Under a robot's suction tool, this part spreads the load to two cross pieces and passes vacuum down to them. Positions are from its centre, y along it. Above lie a central block, 80 mm long in y, with M4 threads at x -4, y ±31, and two end blocks with M4 threads at x 0, y ±70 and ±79; each end block has a 3.5 mm vacuum outlet at x 0, y ±89 in a flat face. Below, from y ±80 outward, two flat saddles bear against it. They have 4.5 mm screw holes at x ±11, y ±89, a sealed vacuum inlet at x 0, y ±89, and 30 N each acting at y ±117. The maker builds 200 tools a year.

A flat bar is enough: 6061 aluminium, 34 x 200 mm and 12 mm thick, milled. From the central block's edge the lever is 117 - 40 = 77 mm, so 30 N bends the bar with 2.3 N m. On a section modulus of 816 mm³ that is under 3 MPa, and the end sags about 0.01 mm.

Six M4 screws come from below into the blocks. Their heads are sunk 4.4 mm, because the saddles cover part of the outermost ones and must lie flat. The saddles' own screws find M4 threads through the full 12 mm.

Vacuum passes through a 3.5 mm hole at each end. On top, a seat 10.2 mm wide and 1.2 mm deep takes an O-ring against the end block; below, the saddle brings its own seal.

The model, in OpenSCAD:

```openscad
// Tool beam.

$fn = 96;
eps = 0.01;

function pair(x, y) = [[x, -y], [x, y]];

CLEAR = 4.5;        // M4
COUNTERBORE = 7.8;  // M4
GROOVE_H = 1.2;
HEAD_SINK = 4.4;
BODY_W = 34;
PORT_D = 3.5;
SEAL_SEAT_D = 10.2;
AIR_Y = 89;
END_SCREWS = [[0, 70], [0, 79]];
BEAM_L = 200;
BEAM_T = 12;
BEAM_SCREWS = pair(-4, 31);
SADDLE_SCREWS = [[-11, AIR_Y], [11, AIR_Y]];


module bore(d, z0, z1, spots) {
    for (p = spots)
        translate([p.x, p.y, z0])
            cylinder(d = d, h = z1 - z0);
}

module counterbore(seat, far, spots) {
    bore(CLEAR, -eps, far + eps, spots);
    bore(COUNTERBORE, -eps, seat, spots);
}

module beam() {
    difference() {
        translate([-BODY_W / 2, -BEAM_L / 2, 0])
            cube([BODY_W, BEAM_L, BEAM_T]);
        counterbore(HEAD_SINK, BEAM_T,
            concat(BEAM_SCREWS, [for (p = END_SCREWS) each pair(p.x, p.y)]));
        bore(4, -eps, BEAM_T + eps, [for (p = SADDLE_SCREWS) each pair(p.x, p.y)]);
        bore(PORT_D, -eps, BEAM_T + eps, pair(0, AIR_Y));
        bore(SEAL_SEAT_D, BEAM_T - GROOVE_H, BEAM_T + eps, pair(0, AIR_Y));
    }
}

beam();
```
